This cover shuts the driver box of a mains valve and carries a hood over the mains terminals. Stations in mm run from one end of the box; heights are from its rim.

- The box is 136 x 40 with walls 2 thick.
- Six posts with 2.4 holes stand at stations 4, 84.25 and 132, 16 to each side of the middle. At the rim they reach 7 in from the box's outside, and the middle two are 6 long. Screws are 2.9 x 9.5 with 5.5 heads, and want at least 7 in the post.
- Components need 9 of free height between the screw places.
- The hood is centred on station 114. It is 30 long and 41 wide outside, 26 long inside, with 24 between its inner bosses. It must be located by the cover.
- Two 2.9 screws, 15 to each side, hold the hood and reach 10 into the cover.
- A screwdriver must reach the terminals with the hood off.
- Flame-retardant, indoors, 2,000 a year.

It is a long shallow shell, moulded in PC-ABS V0 and shaped to draw straight, without slides.

A flange 2 thick lies on the box's rim. A spigot 1.2 deep enters the box with 0.25 of play. At each post the side is cut back by 7.5 down to the flange, so the 9.5 screws pass only 2 of plastic and hold 7.5 in the post.

The top is at 13.5. Two banks of grooves, 2.6 wide and 0.8 deep, cross it; under them the wall is still 2, and the free height inside is 10.7.

Under the hood the grooves are filled, so its inner edge meets a flat seat. A hatch of 23.5 x 21.5 gives access to the terminals. Its rim, 1 thick and 1.2 high, measures 25.5 x 23.5 outside and locates the hood with 0.25 of play on each side. The hood's screws enter bosses with 2.4 holes, 11 deep.

CAD program (CadQuery, mm):

```python
"""Box cover. X is the brief's station less 15.5, Z its height plus 34; Y runs from the middle."""

import cadquery as cq
from math import radians, tan

BOX_Z = (-15.5, 120.5)
BOX_W = 40
SEAM_Y = 34
POST_W = 8
TAPPING_HOLE = 2.4
TAPPING_CLEAR = 3.4
BOSS_D = 6
COVER_Y, COVER_DRAFT, BANKS, RIB_PITCH, GROOVE_W, GROOVE_H = 47.5, 4.5, [(-5.7, 9), (73, 5)], 7.8, 2.4, 0.8
BAY_W, SPIGOT_T, SPIGOT_H = 7.5, 1, 1.2
HOOD_Z = 98.5
HOOD_L = 30
HOOD_W = 41
HOOD_SCREWS = [(HOOD_Z, -15), (HOOD_Z, 15)]
HATCH_W = 21.5
WALL, INNER_R, MOULD_PLAY, DRAFT, RIB_DRAFT = 2, 1, 0.25, 1, 0.6
ROOT_R = 0.5
PLAY = 0.1


def lean(length, angle):
    return length * tan(radians(angle))


BANK_Z = [(z, z + grooves * RIB_PITCH) for z, grooves in BANKS]
BAY_Z = [(BOX_Z[0] - POST_W, BANK_Z[0][0]), (BANK_Z[0][1], BANK_Z[1][0]), (BANK_Z[1][1], BOX_Z[1] + POST_W)]
MIDDLE_Z = sum(BAY_Z[1]) / 2
COVER_SCREWS = [(z, side * (BOX_W - POST_W) / 2) for z in (BOX_Z[0] + POST_W / 2, BOX_Z[1] - POST_W / 2, MIDDLE_Z) for side in (-1, 1)]
FLANGE_Y = SEAM_Y + WALL
HATCH_L = HOOD_L - 2 * (WALL + MOULD_PLAY + SPIGOT_T)


def plane_at(level, z=0):
    """A workplane at that level, its origin at station z."""
    return cq.Workplane("XY", origin=(z, 0, level))


def drafted(sketch, level, height, taper):
    """The sketch's faces drawn out from a level; they narrow with a positive taper and widen with a negative one."""
    solids = []
    for face in sketch:
        start = face.outerWire()
        end = start.offset2D(-lean(abs(height), taper), "intersection")[0]
        wires = [start.moved(cq.Location((0, 0, level))), end.moved(cq.Location((0, 0, level + height)))]
        solids.append(cq.Solid.makeLoft(wires, True))
    return cq.Workplane("XY").newObject(solids)


def box_outline(inset, r, bays, bay_w, bay_inset):
    """The box's outline, set in by inset, less a pair of bays between each two stations; corners of radius r."""
    sketch = cq.Sketch().push([(sum(BOX_Z) / 2, 0)]).rect(BOX_Z[1] - BOX_Z[0] - 2 * inset, BOX_W - 2 * inset)
    for z0, z1 in bays:
        sketch = sketch.push([((z0 + z1) / 2, side * BOX_W / 2) for side in (-1, 1)]).rect(
            z1 - z0 + 2 * bay_inset, 2 * (bay_w + bay_inset), mode="s"
        )
    return sketch.reset().vertices().fillet(r).reset()


def hood_bosses():
    """The bosses for the hood's screws, which run out to the side walls."""
    sketch = cq.Sketch()
    for z, x in HOOD_SCREWS:
        sketch = sketch.push([(z, 2 * x)]).slot(2 * abs(x), BOSS_D, angle=90)
    return sketch.reset()


def cover_outside():
    length, middle = BOX_Z[1] - BOX_Z[0], sum(BOX_Z) / 2
    cover = plane_at(SEAM_Y, middle).rect(length, BOX_W).extrude(WALL)
    cover = cover.union(
        plane_at(FLANGE_Y, middle).rect(length, BOX_W).extrude(COVER_Y - GROOVE_H - FLANGE_Y, taper=COVER_DRAFT)
    )

    # ribs
    for z, grooves in BANKS:
        ribs = (
            cq.Sketch()
            .push([(z + grooves * RIB_PITCH / 2, 0)])
            .rect(grooves * RIB_PITCH, BOX_W)
            .push([(z + (i + 0.5) * RIB_PITCH, 0) for i in range(grooves)])
            .rect(GROOVE_W, BOX_W, mode="s")
            .reset()
        )
        cover = cover.union(plane_at(FLANGE_Y).placeSketch(ribs).extrude(COVER_Y - FLANGE_Y, taper=RIB_DRAFT))

    # the hood's seat
    cover = cover.union(
        plane_at(COVER_Y - GROOVE_H, HOOD_Z).rect(HOOD_L - WALL, HOOD_W - WALL - INNER_R).extrude(GROOVE_H)
    )

    bays = cq.Sketch()
    for z0, z1 in BAY_Z:
        bays = bays.push([((z0 + z1) / 2, side * BOX_W / 2) for side in (-1, 1)]).rect(z1 - z0, 2 * BAY_W)
    bays = bays.reset().vertices().fillet(INNER_R).reset()
    cover = cover.cut(drafted(bays, FLANGE_Y, COVER_Y - FLANGE_Y, -DRAFT))

    # this spigot enters the hood
    cover = cover.union(
        plane_at(COVER_Y, HOOD_Z)
        .rect(HATCH_L + 2 * SPIGOT_T, HATCH_W + 2 * SPIGOT_T)
        .extrude(SPIGOT_H)
        .edges("|Z")
        .fillet(INNER_R + SPIGOT_T)
    )

    cover = cover.cut(plane_at(SEAM_Y).pushPoints(COVER_SCREWS).circle(TAPPING_CLEAR / 2).extrude(WALL))
    depth = COVER_Y - FLANGE_Y - ROOT_R
    for z, x in HOOD_SCREWS:
        hole = cq.Solid.makeCone(
            TAPPING_HOLE / 2,
            TAPPING_HOLE / 2 - lean(depth, RIB_DRAFT),
            depth,
            pnt=cq.Vector(z, x, COVER_Y),
            dir=cq.Vector(0, 0, -1),
        )
        cover = cover.cut(cq.Workplane(obj=hole))

    # a screwdriver reaches the terminals through this hatch
    hatch = cq.Sketch().push([(HOOD_Z, 0)]).rect(HATCH_L, HATCH_W).reset().vertices().fillet(INNER_R).reset()
    return cover.cut(drafted(hatch, COVER_Y + SPIGOT_H, -SPIGOT_H - GROOVE_H - WALL, DRAFT))


ceiling, inset, foot = COVER_Y - GROOVE_H - WALL, WALL + MOULD_PLAY, SEAM_Y - SPIGOT_H

room = drafted(
    box_outline(inset + SPIGOT_T + PLAY, WALL, BAY_Z, BAY_W, WALL), ceiling, foot - ceiling, -RIB_DRAFT
)
room = room.faces(">Z").edges().fillet(INNER_R)
room = room.cut(drafted(hood_bosses(), SEAM_Y + ROOT_R, ceiling - SEAM_Y, -RIB_DRAFT))

# its spigot enters the box
spigot = plane_at(foot).placeSketch(box_outline(inset, WALL, BAY_Z, BAY_W, ROOT_R)).extrude(SPIGOT_H)

result = cover_outside().union(spigot).cut(room)
```
